Four of these drive the propellers of a toy quadcopter, 400,000 a year in all. Datum: the lower face of the bronze bush above the part.
- Meshes with a brass pinion of 11 standard teeth, module 0.3 and 20°, thinned by 0.02 mm. The pinion's axis is 10.7 mm away, and its teeth reach from 0 to 3 mm below the datum.
- Reduction between 5.3 and 5.6.
- Sits on a steel shaft with a knurl of 2.12 mm, from 0.5 to 5 mm below the datum. It must not slip.
- Transmits 7 mN m at 5,780 rpm, and 11 mN m if the propeller is blocked.
- Passes 0.57 N of lift to the bush, 2 x 4 mm, while turning.
- Runs with no grease, near grit. The mesh needs about 0.1 mm of backlash.
- Lightness counts.

Dry running against brass and bronze calls for acetal, which is slippery and moulds accurately.

The centre distance gives 60 teeth, a reduction of 5.45. Standard centres would be 10.65 mm. The extra 0.05 mm and 0.06 mm of thinning on these teeth bring the backlash to about 0.12 mm. The face is 2 mm wide and lies inside the pinion's length with 0.5 mm to spare at each end. Blocked, a tooth sees 11 / 9 = 1.2 N, or about 5 MPa at its root, which is little for acetal.

The hub is 4.3 mm long, so it grips nearly the whole knurl with 0.12 mm of interference. Its top narrows to 3.6 mm and stops 0.2 mm short of the bush. Lift closes that gap, and the hub's end then acts as the thrust face.

Inside the rim the web is only 1 mm thick with six 3 mm holes, which saves weight.

CAD program (FreeCAD, mm):

```python
"""Wheel. z = 0 is the lower face of the teeth, 2.5 mm below the datum; WHEEL_Z and PLATE_Z are the heights of that face and of the datum in the whole drive."""

import math
import FreeCAD as App
import Part
from FreeCAD import Vector

MODULE = 0.3
WHEEL_TEETH = 60
WHEEL_THINNING = 0.06
WHEEL_Z, WHEEL_FACE, WHEEL_HUB_D, WHEEL_HUB_L, WHEEL_BORE = -2, 2, 4.2, 4.3, 2
WHEEL_WEB_D, WHEEL_HOLE_D, WHEEL_HOLE_R, WHEEL_HOLES = 15.2, 3, 4.9, 6
PLATE_Z = 0.5
BUSH_D = 4
END_GAP = 0.2


def cos(angle):
    return math.cos(math.radians(angle))


def rod(d, z0, z1):
    return Part.makeCylinder(d / 2, z1 - z0, Vector(0, 0, z0))


def gear_outline(teeth, thinning):
    """Standard involute spur teeth of 20 degrees, the first on +x."""
    pitch_r = MODULE * teeth / 2
    base_r, tip_r, root_r = pitch_r * cos(20), pitch_r + MODULE, pitch_r - 1.25 * MODULE
    involute = lambda r: math.tan(a := math.acos(min(base_r / r, 1))) - a
    half = lambda r: (MODULE * math.pi / 2 - thinning) / (2 * pitch_r) + involute(pitch_r) - involute(r)
    at = lambda r, angle: Vector(r * math.cos(angle), r * math.sin(angle), 0)
    start, step, edges = max(base_r, root_r), 2 * math.pi / teeth, []
    flank = (start, (start + tip_r) / 2, tip_r)
    for a in (k * step for k in range(teeth)):
        edges.append(Part.Arc(*(at(r, a - half(r)) for r in flank)).toShape())
        edges.append(Part.LineSegment(at(tip_r, a - half(tip_r)), at(tip_r, a + half(tip_r))).toShape())
        edges.append(Part.Arc(*(at(r, a + half(r)) for r in flank[::-1])).toShape())
        ends = at(start, a + half(start)), at(start, a + step - half(start))
        edges.append(Part.Arc(ends[0], at(root_r, a + step / 2), ends[1]).toShape())
    return Part.Face(Part.Wire(edges))


# its hub carries the rotor's lift against the lower bush
hub_top = PLATE_Z - END_GAP - WHEEL_Z
hub_bottom = hub_top - WHEEL_HUB_L
wheel = gear_outline(WHEEL_TEETH, WHEEL_THINNING).extrude(Vector(0, 0, WHEEL_FACE))
wheel = wheel.cut(rod(WHEEL_WEB_D, WHEEL_FACE / 2, 1.5 * WHEEL_FACE))
for k in range(WHEEL_HOLES):
    hole = rod(WHEEL_HOLE_D, -WHEEL_FACE, WHEEL_FACE)
    hole.translate(Vector(WHEEL_HOLE_R, 0, 0))
    hole.rotate(Vector(0, 0, 0), Vector(0, 0, 1), k * 360 / WHEEL_HOLES)
    wheel = wheel.cut(hole)
wheel = wheel.multiFuse([rod(WHEEL_HUB_D, hub_bottom, WHEEL_FACE), rod(BUSH_D - 0.4, WHEEL_FACE, hub_top)])
wheel = wheel.removeSplitter()
wheel = wheel.cut(rod(WHEEL_BORE, hub_bottom, hub_top))
bore_edges = [
    e for e in wheel.Edges
    if isinstance(e.Curve, Part.Circle)
    and abs(e.Curve.Radius - WHEEL_BORE / 2) < 1e-4
    and abs(e.Curve.Center.z - hub_bottom) < 1e-4
]
wheel = wheel.makeChamfer(0.3, bore_edges)

result = wheel
Part.show(result)
```
